Close the front of a plastic belt pulley so that spray stays off its bearing. The cap turns with the pulley at up to 14,000 rpm, in -40 to 120 °C, and must go on by hand pressure and come off with a blade.

Measured from the hub's front face: the hub is 46 mm outside with a 42 mm bore, free to 3.5 mm deep. A screw head, 17.5 mm across, stands 2.0 mm in front of the face and does not turn. Outside the hub, 27 evenly spaced ribs, 1.2 mm thick, begin 3.5 mm behind the face. The pulley's web has three windows, 120° apart, each midway between two ribs, 3.3 mm wide and 2.4 mm deep radially, with the outer edge at 25.95 mm radius. The web's rear face lies 12.5 mm back. We need 100,000 a year. Our moulds have no side slides.

Held only by its own spring, the cap must not be thrown off by its speed. Its three legs therefore carry their barbs on the outside, where spinning presses them harder into the windows' edges.

It is moulded in PA6-GF30 with a 1.5 mm wall. The barbs lie outside the cap's rim, so blades of the cavity can form them along the pull. Each leg is 1.2 mm thick and about 10.6 mm long to the barb; bending it by 0.8 mm strains it by 1.5 × 1.2 × 0.8 / 10.6² = about 1.3 %.

The barbs' catching faces slope at 45° and sit 0.2 mm high, so the legs stay slightly bent, draw the cap onto the hub and still let it be pried off.

A ring of 41.94 mm centres it in the bore. The middle is domed by 3.2 mm, which clears the still screw head by 1.2 mm, and a dimple there takes the gate's mark.

The model, in FreeCAD:

```python
"""Dust cap.

z = 0 is the cap's flat front, 1.5 mm in front of the hub's front face, and z points away from the pulley.
Only bearing_z, web_z and cap_z count forward from a plane 25 mm behind the hub's front face.
"""

import math

import FreeCAD as App
import Part
from FreeCAD import Vector

play = 0.03
ribs = 27
rib_a = 10
bearing_d = 40
bearing_w = 12
bearing_z = 7.5
web_t = 2
web_z = bearing_z + bearing_w / 2
cap_d, cap_z, cap_wall, cap_lip, dome_foot, dome_top, dome_h, gate_d, pip_d = 51.5, 26.5, 1.5, 4, 20, 13.8, 3.2, 6, 1.2
collar_r = bearing_d / 2 + 1  # the hub's bore, which centres the cap
catches, catch_w, catch_t, barb, barb_h = 3, 3.1, 1.2, 0.8, 3  # the cap's legs, which hook behind the web
catch_bent = 0.2  # seated, the legs stay bent by this
catch_a, catch_r, catch_z = rib_a - 180 / ribs, cap_d / 2 + 0.1, web_z - web_t / 2 + catch_bent - cap_z


def outline(*corners):
    """A polygon; a third number rounds that corner."""
    points = [Vector(c[0], 0, c[1]) for c in corners]
    bends = []
    for i, (corner, point) in enumerate(zip(corners, points)):
        if len(corner) == 2:
            bends.append([point])
            continue
        radius = corner[2]
        u = (points[i - 1] - point).normalize()
        v = (points[(i + 1) % len(points)] - point).normalize()
        half = u.getAngle(v) / 2
        start = point + u * (radius / math.tan(half))
        middle = point + (u + v).normalize() * (radius / math.sin(half) - radius)
        end = point + v * (radius / math.tan(half))
        bends.append([start, middle, end])
    edges = []
    for i, bend in enumerate(bends):
        edges.append(Part.LineSegment(bends[i - 1][-1], bend[0]).toShape())
        if len(bend) == 3:
            edges.append(Part.Arc(*bend).toShape())
    return Part.Face(Part.Wire(edges))


def turned(*corners):
    """A solid of revolution about z, from (r, z) corners."""
    return outline(*corners).revolve(Vector(0, 0, 0), Vector(0, 0, 1), 360)


def leg_prisms():
    """The tapered outlines of the cap's legs."""
    x, top, bottom = catch_r - 2, -cap_lip, catch_z - barb_h
    wide = catch_w / 2
    narrow = wide - (top - bottom) * math.tan(math.radians(1))
    plan = Part.makePolygon([
        Vector(x, -wide, top), Vector(x, wide, top), Vector(x, narrow, bottom), Vector(x, -narrow, bottom),
        Vector(x, -wide, top),
    ])
    prism = Part.Face(plan).extrude(Vector(4, 0, 0))
    return [prism.rotated(Vector(0, 0, 0), Vector(0, 0, 1), catch_a + i * 360 / catches) for i in range(catches)]


r, under, back, tip = cap_d / 2, -cap_wall, catch_r - catch_t, catch_z - barb_h

# the barbs point outward, so that spinning holds them in; their 45 degree faces draw the cap down and let it be pried off
ring = turned(
    (back - 0.2, -cap_lip), (r, -cap_lip), (catch_r, catch_z), (catch_r + barb, catch_z - barb),
    (catch_r + barb, catch_z - barb - 0.3), (catch_r - 0.3, tip), (back + 0.1, tip),
)
# half a step round, the ring's seam falls between the legs
ring = ring.rotated(Vector(0, 0, 0), Vector(0, 0, 1), 180 / catches)
legs = [ring.common(prism) for prism in leg_prisms()]
cap = turned(
    (0, dome_h), (dome_top, dome_h), (dome_foot, 0), (r - 0.1, 0, 0.6), (r, -cap_lip), (back - 0.2, -cap_lip),
    (back - 0.3, under, 0.5), (dome_foot - 0.3, under), (dome_top - 0.3, dome_h + under), (0, dome_h + under),
).multiFuse(legs)
# spigot in the pulley's collar
cap = cap.fuse(turned(
    (collar_r - 1.2, under), (collar_r - 1.1, -cap_lip), (collar_r - 0.1, -cap_lip, 0.4), (collar_r - play, under),
))
# ring and dimple, with the gate's pip in it
cap = cap.cut(turned((0, dome_h - 0.1), (gate_d / 2 - 0.1, dome_h - 0.1), (gate_d / 2, dome_h), (0, dome_h)))
cap = cap.cut(Part.makeSphere(4.5, Vector(0, 0, dome_h + 4)))
cap = cap.fuse(turned((0, dome_h - 1), (pip_d / 2 + 0.1, dome_h - 1), (pip_d / 2, dome_h), (0, dome_h)))

result = cap.removeSplitter()
Part.show(result)
```
